The outer half of a drone's left aileron takes the drive for both halves. Measure outboard from its joint with the inner half, and aft from the hinge axis. The wing tip begins at 260 mm. The wing's trailing edge lies 70 mm aft at the joint and 61 mm at the outer end, and the aileron continues the wing's section. Ahead of the hinge the wing is open inside for about 16 mm, and its skins reach over the nose to 8 mm from the axis. The hinge is a straight, pointed steel pin of 2 mm, pushed in from the tip through the whole aileron. A metal horn, 2 mm thick, enters from below at 38 mm. The inner half has a 4.8 mm peg, 8 mm aft of the axis, that stands 4 mm proud, and the halves are glued end to end with a bond line of 0.1 mm. The aileron swings 20° each way. Air loads need 0.38 N m, and the servo can press with 2 N m. The quantity is 100 a year, for outdoor use.

Light weight behind the hinge matters here, so the aileron is hollow, with 1 mm walls and 2 mm ends. Powder printing in PA12 makes that in one piece. The last 15 to 17 mm before the trailing edge are solid, though: about 23 g, far behind the hinge. The hollow should run on until only the last 8 to 9 mm are solid: it is still 3 mm high there inside the same walls, and about 10 g is saved.

The nose is round about the hinge, so the gap to the wing hardly changes over the 20° swing. The piece is 257.9 mm long and leaves 2 mm to the tip for growth.

The pin runs in bores of 2.05 mm in the two end walls. At the horn the bore is 2.3 mm, so it cannot bind. Inside a hollow part a long pin would catch on the walls, so a funnel 6 mm wide leads it into each wall that it meets from inside.

The horn brings in all the torque. The hollow is therefore filled there by a solid block 6 mm wide, with a 2.2 mm slot into which the horn is bonded. The block ends 16 mm aft of the axis, and behind it the hollow runs on, so that powder from the outer end can pass. A 5 mm hole in the inner end takes the neighbour's peg, and lets the loose powder out first.

CAD program (CadQuery, mm):

```python
"""Left outer aileron, drawn where it stands in the wing: x runs outboard, with the joint at 1140; y runs aft and z up, with the hinge axis at y = 226, z = 6.8."""

import math
import cadquery as cq

SIDES = (1, -1)  # upper, lower surface
LEAD_IN = 0.5  # chamfer of bores and spigots
ROOT, TIP = (120, 0, 330, 54, 12, 1.1), (1400, 12, 287, 47, 10, 1.1)  # x, lead, trail, thick, camber, edge
AILERON_SPLIT = 1140
AILERON_HORN = 1178
AILERON_HINGE = (226, 6.8)
WIRE_D = 2
HINGE_BORE = 2.3
FLAP_WALL = 1
BEARING_BORE, FUNNEL = 2.05, (6, 3)  # reamed bearings take up the play; funnels lead the pin through the hollow flaps
END_PLAY = 2
ROD_CENTRES = 70
HORN_T = 2
COVER_AT = (-15, 9)


def box(x0, x1, y0, y1, z0, z1):
    return cq.Workplane(origin=(x0, y0, z0)).box(x1 - x0, y1 - y0, z1 - z0, centered=False)


def round_bar(x0, x1, y, z, d):
    return cq.Workplane("YZ", origin=(x0, y, z)).circle(d / 2).extrude(x1 - x0)


def foil_point(row, u, side, inset=0):
    """The point (y, z) of a NACA four-digit section at the fraction u of its chord."""
    x, lead, trail, thick, camber, edge = row

    def at(v):
        half = 5 * thick * (0.2969 * math.sqrt(v) - 0.126 * v - 0.3516 * v ** 2 + 0.2843 * v ** 3 - 0.1036 * v ** 4) + edge * v
        line = camber * ((0.8 * v - v * v) / 0.16 if v < 0.4 else (0.2 + 0.8 * v - v * v) / 0.36)
        return lead + v * (trail - lead), line + side * half

    (y, z), (y_before, z_before) = at(u), at(u - 1e-6)
    run_y, run_z = y - y_before, z - z_before
    shift = inset * side / math.hypot(run_y, run_z)
    return y + run_z * shift, z - run_y * shift


def fraction(row, y):
    lead, trail = row[1:3]
    return (y - lead) / (trail - lead)


def height(row, y, side):
    return foil_point(row, fraction(row, y), side)[1]


def row_at(x):
    return tuple(p + (q - p) * (x - ROOT[0]) / (TIP[0] - ROOT[0]) for p, q in zip(ROOT, TIP))


def flap_section(row, hinge_y, inset=0):
    """A round nose about the hinge, and the section's own lines behind it."""
    u0 = fraction(row, hinge_y)
    u1 = 1 - (1 - u0) * 0.25 * bool(inset)
    top, bottom = ((hinge_y, height(row, hinge_y, side) - side * (0.2 + inset)) for side in SIDES)
    nose = (hinge_y - (top[1] - bottom[1]) / 2, (top[1] + bottom[1]) / 2)
    upper, lower = ([foil_point(row, u, side, inset) for u in ((u0 + u1) / 2, u1)] for side in SIDES)
    return (
        cq.Workplane("YZ", origin=(row[0], 0, 0))
        .moveTo(*top)
        .threePointArc(nose, bottom)
        .spline(lower, includeCurrent=True)
        .lineTo(*upper[-1])
        .spline([upper[0], top], includeCurrent=True)
        .close()
        .val()
    )


def flap_body(x0, x1, hinge_y, inset=0):
    sections = [flap_section(row_at(x), hinge_y, inset) for x in (x0, x1)]
    return cq.Workplane(obj=cq.Solid.makeLoft(sections, True))


def horn_tilt():
    """The horn is tilted with the wing's underside ahead of the hinge."""
    row, y = row_at(AILERON_HORN + COVER_AT[0]), AILERON_HINGE[0] - ROD_CENTRES
    return math.degrees(math.atan2(height(row, y + 40, -1) - height(row, y - 22, -1), 62))


def at_horn(body):
    return body.rotate((0, 0, 0), (1, 0, 0), horn_tilt()).translate((AILERON_HORN, *AILERON_HINGE))


def make_left_outer_aileron():
    """A hollow flap; each wall that the pin meets from inside has a funnel."""
    x0, x1 = AILERON_SPLIT + 0.1, TIP[0] - END_PLAY
    y, z = AILERON_HINGE
    walls = [x0 + 2, AILERON_HORN + 3]

    room = flap_body(x0 + 2, x1 - 2, y, FLAP_WALL).cut(at_horn(box(-3, 3, -30, 16, -30, 30)))
    for x in walls:
        room = room.cut(box(x - 1, x + FUNNEL[1], y - 30, y + 4.5, z - 30, z + 30))

    part = (
        flap_body(x0, x1, y)
        .cut(room)
        .cut(at_horn(box(-HORN_T / 2 - 0.1, HORN_T / 2 + 0.1, -3.3, 14.3, -30, 3.1)))
        .cut(round_bar(x0, x1, y, z, BEARING_BORE))
        .cut(round_bar(x0 + 8, x1 - 8, y, z, HINGE_BORE))
    )

    # Funnels open the hinge bore toward +X, where the pin comes from.
    for x in walls:
        part = part.cut(
            cq.Workplane(obj=cq.Solid.makeCone(FUNNEL[0] / 2, WIRE_D / 2, FUNNEL[1], cq.Vector(x + FUNNEL[1], y, z), cq.Vector(-1, 0, 0)))
        )

    mouth = cq.Solid.makeCone(
        BEARING_BORE / 2 + 2 * LEAD_IN, BEARING_BORE / 2 - LEAD_IN, 3 * LEAD_IN, cq.Vector(x1 + LEAD_IN, y, z), cq.Vector(-1, 0, 0)
    )
    return part.cut(cq.Workplane(obj=mouth)).cut(round_bar(x0, x0 + 3, y + 8, z, 5))


result = make_left_outer_aileron()
```
